Job: to join a picker's carriage, which runs in front of a rail, to the push rod that drives it from behind.

Distances are back from the carriage's split plane and up from the rail's middle.
- Carriage side face: flat from 0.5 to 27 back, with M6 threads 14.5 back at heights 76 and 102.
- The rail lies from 31 to 73 back; its upper track reaches height 63.5. The bracket passes along it without touching.
- Push rod: 12 mm, 90 back, at height 49, parallel to the rail.
- Shock absorbers strike the bracket from both sides, 90 back at height 72; fixed stops then meet the same faces.
- The rod drives with 157 N; an absorber pushes back with about 250 N.

An operator resets the carriage along the rod by hand, without tools, and it must then hold. Dust and oil mist are usual. 300 a year.

The bracket has to reach over the rail and down behind it, so its outline is a hook. Its underside is at height 66, 2.5 mm above the track, and its rear leg starts 4 mm behind the rail.

The leg ends in a clamp: a 12 mm reamed bore with a 2 mm slit below it, closed by an M6 thread 14 mm below the rod's axis. A hand lever with an M6 screw fits there from behind, where it can be reached. Above the bore the leg is solid, so the absorbers strike full metal on either face.

At 22 mm thick the arm is stiff: 250 N on a 55 mm lever gives about 4 MPa in the 46 × 22 mm section over the rail. The two M6 screws share the prying load. With 157 N at the rod, they average about 640 N each.

One outline cut through a block of 6061 gives the whole shape, so it is milled. The slit and the clamp's screw hole are cut from the side.

The part in FreeCAD (millimetres):

```python
"""Kick bracket."""

import math
import FreeCAD as App
import Part
from FreeCAD import Vector

RIGHT = Vector(1, 0, 0)
LEFT = Vector(-1, 0, 0)
FRONT = Vector(0, -1, 0)
LEAD_IN = 0.5
SAW_SLIT = 2
CLEARANCE = {3: 3.4, 4: 4.5, 5: 5.5, 6: 6.6, 8: 9, 10: 11, 12: 13}
FOOT_T = 10
RISER_L = 372
FLANGE_T = 12
FLANGE_Z = FOOT_T + RISER_L
LOWER_T = 12
UPPER_T = 10
LOWER_Z = FLANGE_Z + FLANGE_T
UPPER_Z = LOWER_Z + LOWER_T
BODY_Z = UPPER_Z + UPPER_T
SWING_H = 380
SWING_Z = BODY_Z + SWING_H
RAIL_UP = 27
RAIL_Z = SWING_Z + RAIL_UP
KICK_Y = 100
KICK_UP = 76
PUSH_D = 12
KICK_JAW_W, KICK_JAW_L, KICK_PINCH = 26, 24, 14
KICK_Z = SWING_Z + KICK_UP
BASE_T = 27
KICK_BRACKET_T, KICK_BRACKET_Z, KICK_BRACKET_SCREWS = 22, (66, 112), (76, 102)
ARM_Y = 10


def clearance(size, at, into, depth):
    return rod(CLEARANCE[size], at, into, depth)


def tapped(size, at, into, depth):
    return rod(size, at, into, depth)


def reamed(d, at, into, depth):
    back = into * -1
    return [
        rod(d, at + into * depth, back, depth),
        Part.makeCone(d / 2, d / 2 + LEAD_IN, LEAD_IN, at + into * LEAD_IN, back),
    ]


def rod(d, at, way, length):
    return Part.makeCylinder(d / 2, length, at, way)


def block(x, y, z):
    return Part.makeBox(x[1] - x[0], y[1] - y[0], z[1] - z[0], Vector(x[0], y[0], z[0]))


def outline(corners):
    """A flat shape from (y, z, radius) corners; the third number rounds that corner."""
    points = [Vector(0, y, z) for y, z, radius in corners]
    rounds = []
    for i, (y, z, radius) in enumerate(corners):
        corner = points[i]
        before = (points[i - 1] - corner).normalize()
        after = (points[(i + 1) % len(points)] - corner).normalize()
        half = before.getAngle(after) / 2
        reach = radius / math.tan(half)
        middle = corner + (before + after).normalize() * (radius / math.sin(half) - radius)
        rounds.append((corner + before * reach, middle, corner + after * reach))
    edges = []
    for i, (start, middle, end) in enumerate(rounds):
        edges.append(Part.Arc(start, middle, end).toShape())
        edges.append(Part.LineSegment(end, rounds[(i + 1) % len(rounds)][0]).toShape())
    return Part.Face(Part.Wire(edges))


ROD_Y, ROD_Z = KICK_Y - ARM_Y, KICK_Z - RAIL_Z  # the push rod, from the carriage's middle
KICK_BRACKET_BORE = reamed(PUSH_D, Vector(-KICK_BRACKET_T, ROD_Y, ROD_Z), RIGHT, KICK_BRACKET_T)
KICK_BRACKET_HOLES = [clearance(6, Vector(-KICK_BRACKET_T, BASE_T / 2 + 1, z), RIGHT, KICK_BRACKET_T) for z in KICK_BRACKET_SCREWS]


def pinch(size, at, into, half):
    """A screw across a slit that lies half behind at: clear on this side, tapped on the other."""
    beyond = at + into * (half + SAW_SLIT / 2)
    return [clearance(size, at, into, half), tapped(size, beyond, into, half - SAW_SLIT / 2)]


KICK_BRACKET_PINCH = pinch(6, Vector(-KICK_BRACKET_T / 2, ROD_Y + KICK_JAW_W / 2, ROD_Z - KICK_PINCH), FRONT, KICK_JAW_W / 2)


def kick_bracket_outline():
    low, high = KICK_BRACKET_Z
    near, far, tip = ROD_Y - KICK_JAW_W / 2, ROD_Y + KICK_JAW_W / 2, ROD_Z - KICK_JAW_L
    return outline([(4, low, 2), (near, low, 6.5), (near, tip, 2), (far, tip, 2), (far, low + 18, 10), (BASE_T + 8, high, 10), (4, high, 2)])


part = kick_bracket_outline().extrude(LEFT * KICK_BRACKET_T)
part = part.cut(block((-KICK_BRACKET_T, 0), (ROD_Y - SAW_SLIT / 2, ROD_Y + SAW_SLIT / 2), (ROD_Z - KICK_JAW_L, ROD_Z)))
for hole in [*KICK_BRACKET_BORE, *KICK_BRACKET_HOLES, *KICK_BRACKET_PINCH]:
    part = part.cut(hole)

result = part.removeSplitter()
Part.show(result)
```
